If a robot's elbow runs past its limit, a steel-hard lug strikes this cushion at 202 mm from the elbow axis, and about 150 J must be taken up before the lug reaches the screws behind. The cushion lies on a 2 mm steel backing, on a face that spans 175 to 230 mm from that axis and is 26 mm wide, from its free edge to the side of the arm; two M6 screw heads, 10 mm across and 6 mm high, stand up from the backing 24 mm apart along the radius, centred at 202 mm. It meets grease and dust, and with two in each robot 3,000 are needed a year.

Grease rules out natural rubber, so the pad is NBR, moulded at 90 Shore A to take a high force in a short stroke. It measures 54 × 24 mm and is 20 mm high, which uses nearly all of the face's radial length.

The screw heads take up 6 mm, leaving 14 mm of squeeze. Then 150 J / 0.014 m means about 11 kN on average; whether the rubber takes that in 14 mm is to be tested.

Two wells pass right through for the screws, 11 mm wide at the bottom and 11.8 at the top. They clear the 10 mm heads and let a key in, so the pad can be bonded to its backing first and changed as one piece. The sides lean in by 3° and the corners are rounded by 4 mm, so it leaves the mould easily.

The model, in build123d:

```python
"""J3 buffer, for the elbow. The origin is the middle of its underside, on the backing, 202 mm from the elbow axis; x runs outward along the radius, z toward the lug."""

import math
from build123d import *

DRAFT = 2
STOPPER = (44, 25, 250)
X, Y, Z = Vector(1, 0, 0), Vector(0, 1, 0), Vector(0, 0, 1)


def face(origin, way):
    """A face at origin that looks along way; its u runs along x, or along y if it looks along x."""
    way = Vector(way).normalized()
    u = Y if abs(way.X) > 0.99 else X
    return Plane(origin, u - way * u.dot(way), way)


PAD_SCREWS = [(-12, 0), (12, 0)]


def outline(points):
    """A face in XY through (u, v) corners; a third figure rounds that corner."""
    edges, stops = [], []
    for k, p in enumerate(points):
        here = Vector(*p[:2])
        if len(p) < 3 or not p[2]:
            stops.append((here, None, here))
            continue
        back, on = ((Vector(*points[i % len(points)][:2]) - here).normalized() for i in (k - 1, k + 1))
        half = math.acos(back.dot(on)) / 2
        run = p[2] / math.tan(half)
        stops.append((here + back * run, here + (back + on).normalized() * (p[2] / math.sin(half) - p[2]), here + on * run))
    for (start, middle, end), (following, _, _) in zip(stops, stops[1:] + stops[:1]):
        if middle is not None:
            edges.append(Edge.make_three_point_arc(start, middle, end))
        if (following - end).length > 1e-6:
            edges.append(Edge.make_line(end, following))
    return Face(Wire(edges))


def half_section(points):
    """(radius, z) corners, ready to revolve about z."""
    return Plane.XZ * outline(points)


def spun(points, origin=(0, 0, 0), way=Z):
    """A body of revolution from (radius, height) corners about the line through origin along way."""
    return face(origin, way) * Solid.revolve(half_section(points), 360, Axis.Z)


def prism(points, start, end, way=Z, edge=0):
    """Corners (x, y), (x, z) or (y, z) drawn out along z, y or x, with the rims rounded."""
    plane = Plane.XY if way is Z else Plane.XZ if way is Y else Plane.YZ
    solid = Solid.extrude((plane * outline(points)).translate(way * start), way * (end - start))
    if edge:
        rims = [e for e in solid.edges() if abs((e.end_point() - e.start_point()).dot(way)) < 1e-6]
        solid = solid.fillet(edge, rims)
    return solid


def oblong(u0, u1, v0, v1, r=0):
    return [(u0, v0, r), (u1, v0, r), (u1, v1, r), (u0, v1, r)]


def drafted(points, z, height, angle=DRAFT):
    """Corners (x, y) at z, drawn up or down by height with draft."""
    inset, moved = abs(height) * math.tan(math.radians(angle)), []
    for k, p in enumerate(points):
        here = Vector(*p[:2])
        back, on = ((Vector(*points[i % len(points)][:2]) - here).normalized() for i in (k - 1, k + 1))
        q = here + (back + on) * (inset / on.cross(back).Z)
        moved.append((q.X, q.Y, *[max(r - inset, 1) for r in p[2:] if r]))
    return blended([(z, points), (z + height, moved)], ruled=True)


def blended(rows, way=Z, ruled=False):
    """A loft through (place, corners) rows along z, y or x."""
    plane = Plane.XY if way is Z else Plane.XZ if way is Y else Plane.YZ
    return Solid.make_loft([(plane * outline(points)).translate(way * at).outer_wire() for at, points in rows], ruled)


PAD = {1: (56, 42, 18), 2: (48, 36, 20), 3: (54, 24, 20)}  # 90 Shore A; those of J2 and J3 are to take about 150 J before the lug nears their screws, an overrun at a sixth of full speed
axis = 3

long, wide, high = PAD[axis]
with BuildPart() as pad:
    add(drafted(oblong(-long / 2, long / 2, -wide / 2, wide / 2, 4), 0, high, 3))
    if axis == 1:
        add(prism(oblong(-STOPPER[0] / 2, STOPPER[0] / 2, -STOPPER[1] / 2, STOPPER[1] / 2), 0, high), mode=Mode.SUBTRACT)
    else:
        add([spun([(0, 0), (5.5, 0), (5.9, high), (0, high)], (*p, 0)) for p in PAD_SCREWS], mode=Mode.SUBTRACT)

result = pad.part
```
